- Hangs from a camera yoke and carries the free end of the tilting cradle. Datum: the tilt axis, at the arm's inner face.
- Bearing: 12 x 21 x 5 mm, flush with the inner face. Its inner ring, up to 14.9 mm in diameter, turns with the cradle.
- Along the axis runs a cable sleeve, 9.6 mm outside, which ends 9 mm outboard of the datum. Its leads need room to bend as the cradle turns.
- Yoke: two plates with facing surfaces 20 mm apart, centred on the axis. Each has 3.4 mm holes 50.5 and 80.5 mm above the axis, 4 mm outboard of the datum. Their top edge is 86 mm above the axis, and their lower edge 45 mm.
- Load: 15 N in any direction at the bearing.
- The arm is swung about by the gimbal, so mass counts.
- 100 a year.

The arm is a flat bar between the yoke's plates: 20 mm wide to fill the gap and 8 mm thick, so the screw holes run along its middle. I mill it from 6061, which allows the bearing's seat to be cut true to the inner face.

The seat is 5 mm deep and 0.015 mm under the bearing's size, for a light press. Behind it an 18 mm hole runs through the remaining 3 mm. That leaves a shoulder for the outer ring, clears the turning inner ring, and stands 4.2 mm clear of the cable sleeve all round. The sleeve ends 1 mm beyond the arm's outer face, so the leads bend outside the arm. The lower end swells to 27 mm, so there is 3 mm of metal round the bearing.

Four blind M3 threads, two from each side, hold the arm to both plates. The two heights are 30 mm apart and stop it from swinging.

Two long windows save mass. Beside the lower one are two strips of 4.5 x 8 mm: 15 N sideways x 43 mm over 96 mm³ is about 7 MPa.

The part in CadQuery (millimetres):

```python
"""Idler arm. The tilt axis is z, y runs up to the yoke, and z = 0 is the inner face; outboard is -z."""

import cadquery as cq

PITCH = {2: 0.4, 2.5: 0.45, 3: 0.5, 4: 0.7, 6: 1}
BEARING_W = 5
TILT_OUTER = 21
TILT_SEAT = TILT_OUTER - 0.015  # N7
LEAD_IN, THREAD_DEEP = 0.4, 7
ROLL_Z = 256
TILT_Z = 125
YOKE_GAP = 20
YOKE_LEG = 8
BEAM_TOP = -45
YOKE_FOOT = -86
TILT_ARM_Z = (-50.5, -80.5)
IDLER_BOSS = 27
IDLER_WAY = 18


def tapped(plane, points, size, depth):
    """Blind metric threads down from the plane at the points, drilled three pitches deeper."""
    return (
        cq.Workplane(plane)
        .pushPoints(points)
        .circle(size / 2)
        .extrude(-depth)
        .pushPoints(points)
        .circle((size - PITCH[size]) / 2)
        .extrude(-(depth + 3 * PITCH[size]))
    )


rise = ROLL_Z - TILT_Z
top, half, neck = rise + BEAM_TOP, YOKE_GAP / 2, rise + YOKE_FOOT

arm = (
    cq.Workplane("XY")
    .moveTo(0, top / 2)
    .rect(2 * half, top)
    .extrude(-YOKE_LEG)
    .moveTo(0, 0)
    .circle(IDLER_BOSS / 2)
    .extrude(-YOKE_LEG)
    .edges("|Z")
    .filter(lambda e: 1 < e.Center().y < top - 1)
    .fillet(5)
)
arm = (
    arm.moveTo(0, rise + sum(TILT_ARM_Z) / 2)
    .slot2D(20, 11, 90)
    .cutBlind(-YOKE_LEG)
    .moveTo(0, neck / 2 + 7)
    .slot2D(26, 11, 90)
    .cutBlind(-YOKE_LEG)
    .moveTo(0, 0)
    .circle(IDLER_WAY / 2)
    .cutBlind(-YOKE_LEG)
    .moveTo(0, 0)
    .circle(TILT_SEAT / 2)
    .cutBlind(-BEARING_W)
    .edges(cq.selectors.NearestToPointSelector((0, 0, 0)))
    .chamfer(LEAD_IN)
)
for s in (-1, 1):
    flank = cq.Plane(origin=(s * half, 0, -YOKE_LEG / 2), xDir=(0, 1, 0), normal=(s, 0, 0))
    arm = arm.cut(tapped(flank, [(rise + z, 0) for z in TILT_ARM_Z], 3, THREAD_DEEP))

result = arm
```
